Three small servo motors sit in a cast box behind a robot's elbow, and this part shuts the box against metal dust. Seen from behind, with the forearm's axis as datum, the box's rear face is a circle of radius 95 mm below; straight flanks leave it 30° above level and lean in to a top 116 mm wide, crowned from 149 to 152 mm up, with corners of radius 18. M4 threads, 11 mm deep, lie at (±50, −73), (±88, −14), (±77, 45) and (±44, 142). A soft gasket 1 mm thick goes between. The rearmost motor ends 4 mm inside the face. It is opened for every belt service; 300 a year.

The cover has to press a thin gasket evenly between screws that are up to 102 mm apart, so stiffness decides the thickness. I use a flat aluminium plate of 6 mm; at 2 mm it would bend 27 times as much under the same gasket pressure. Aluminium keeps the weight at the elbow down, and 5052-H32 cuts cleanly and takes paint.

No dish is needed for the motors: the nearest ends 4 mm inside the face, and with the gasket that leaves 5 mm to a flat plate.

The outline follows the box's own, so the edge runs flush all round. Eight holes of 4.5 mm match the threads. The tightest ones, at (±77, 45) and (±88, −14), still have about 3.6 mm of metal to the edge.

Outline and holes are laser-cut in one pass, and the plate is painted.

The model, in OpenSCAD:

```openscad
// Rear cover.

$fn = 96;

CLEARANCE_4 = 4.5;  // M4

BARREL_R = 95;
HOUSE_TOP = 152;
HOUSE_HALF = 58;
HOUSE_EDGE = 18;
HOUSE_FOOT = 30;
HOUSE_CROWN = 3;
COVER_SPOTS = paired([[50, -73], [88, -14], [77, 45], [44, 142]]);
COVER_T = 6;

eps = 0.1;

function polar(radius, angle) = radius * [cos(angle), sin(angle)];

function paired(spots) = [for (p = spots, side = [1, -1]) [side * p[0], p[1]]];

function arc(radius, from, to, steps) =
    [for (i = [0 : steps]) polar(radius, from + (to - from) * i / steps)];

// The pear section of the motor box: a crowned top, and flanks that run into the barrel.
module house_sketch() {
    crown_r = (HOUSE_HALF * HOUSE_HALF + HOUSE_CROWN * HOUSE_CROWN) / (2 * HOUSE_CROWN);
    crown_angle = asin(HOUSE_HALF / crown_r);
    under = arc(BARREL_R, 180 - HOUSE_FOOT, 360 + HOUSE_FOOT, 120);
    crown = [for (p = arc(crown_r, 90 - crown_angle, 90 + crown_angle, 24))
        p + [0, HOUSE_TOP - crown_r]];

    offset(r = HOUSE_EDGE)
        offset(delta = -HOUSE_EDGE)
            polygon(concat(under, crown));
}

difference() {
    linear_extrude(COVER_T)
        house_sketch();
    for (spot = COVER_SPOTS)
        translate([spot[0], spot[1], -eps])
            cylinder(d = CLEARANCE_4, h = COVER_T + 2 * eps);
}
```
